At 1,500 rpm the long sides of an alternator's field coils try to bow away from their poles, and a support between neighbouring coils has to stop them. The four poles stand at right angles; each coil's outer side is a plane 86.5 mm from its pole's middle, reaching from 94 to 123.5 mm out from the rotor's axis, and pushes with 4.2 kg × 157² × 0.066 m = 6.8 kN. Two supports share each gap, 100 mm either side of the core's middle, where M8 threads open in flats 76 mm from the axis; everything must stay inside the stator's 160 mm radius and stand class H windings at up to 180 °C, and 2,400 are needed a year.

The support must hold two coil sides at once without bridging them electrically. Glass epoxy does both; the G10 laminate has to be ordered in the 180 °C grade, EP GC 308. The blocks are sawn from bevelled strip and drilled, since every one has the same section.

The coil sides meet at 90°, so the flanks slope at 45° and lie flat on them. The section is 15 mm high, 13.3 mm wide at 129 mm from the axis and 43.3 mm at 144 mm. Each flank touches 21 mm of coil side, within its height.

The block is 60 mm long. A flank takes half a coil side's push: 3,400 / (21 × 60) = 2.7 MPa, gentle on enamelled wire.

A 9 mm hole takes one M8 bolt down to the flat. The two flanks pull it with 2 × 3.4 × 0.707 = 4.8 kN, or 4,800 / 36.6 = 131 MPa. Its 8 mm head ends at 152 mm, clear of the stator.

The part in build123d (millimetres):

```python
"""V block. Bolted between two poles, it holds the sides of both coils in."""

import math
from itertools import pairwise
from build123d import *

def both(half, middle=0):
    return middle - half, middle + half


CLEAR = {4: 4.5, 5: 5.5, 6: 6.6, 8: 9, 10: 11, 12: 13.5, 16: 17.5}
POLE_W = 100
FIELD_BUILD = 36
POLE_WRAP_T = 0.5
V_BLOCK_RS = (129, 144)
V_BLOCK_L = 60
WAY = {"x": (1, 0, 0), "y": (0, 1, 0), "z": (0, 0, 1), "-x": (-1, 0, 0), "-y": (0, -1, 0), "-z": (0, 0, -1)}


def outline(*corners):
    """A face through corners (u, v), rounded where a corner is (u, v, radius)."""
    turn = sum(a[0] * b[1] - a[1] * b[0] for a, b in pairwise([*corners, corners[0]]))
    with BuildSketch() as face:
        Polygon(*[c[:2] for c in corners[::1 if turn > 0 else -1]], align=None)
        for u, v, radius in (c for c in corners if len(c) == 3):
            fillet(face.vertices().sort_by_distance((u, v, 0))[0], radius)
    return face.sketch


def circles(d, *centres, bore=0):
    with BuildSketch() as face:
        with Locations(*(centres or [(0, 0)])):
            Circle(d / 2)
            if bore:
                Circle(bore / 2, mode=Mode.SUBTRACT)
    return face.sketch


def prism(axis, span, sketch, mode=Mode.ADD):
    """Extrudes a sketch along an axis, between two coordinates."""
    start, end = sorted(span)
    plane = {"x": Plane.YZ.offset(start), "y": Plane.XZ.offset(-start), "z": Plane.XY.offset(start)}[axis]
    extrude(plane * sketch, amount=end - start, dir=WAY[axis], mode=mode)


def cut(axis, span, sketch):
    prism(axis, span, sketch, Mode.SUBTRACT)


def v_block_section():
    apex = (POLE_W / 2 + POLE_WRAP_T + FIELD_BUILD) * math.sqrt(2)
    return [(s * (r - apex), r) for s in (1, -1) for r in V_BLOCK_RS[::s]]


with BuildPart() as part:
    prism("x", both(V_BLOCK_L / 2), outline(*v_block_section()))
    cut("z", V_BLOCK_RS, circles(CLEAR[8]))

result = part.part
```
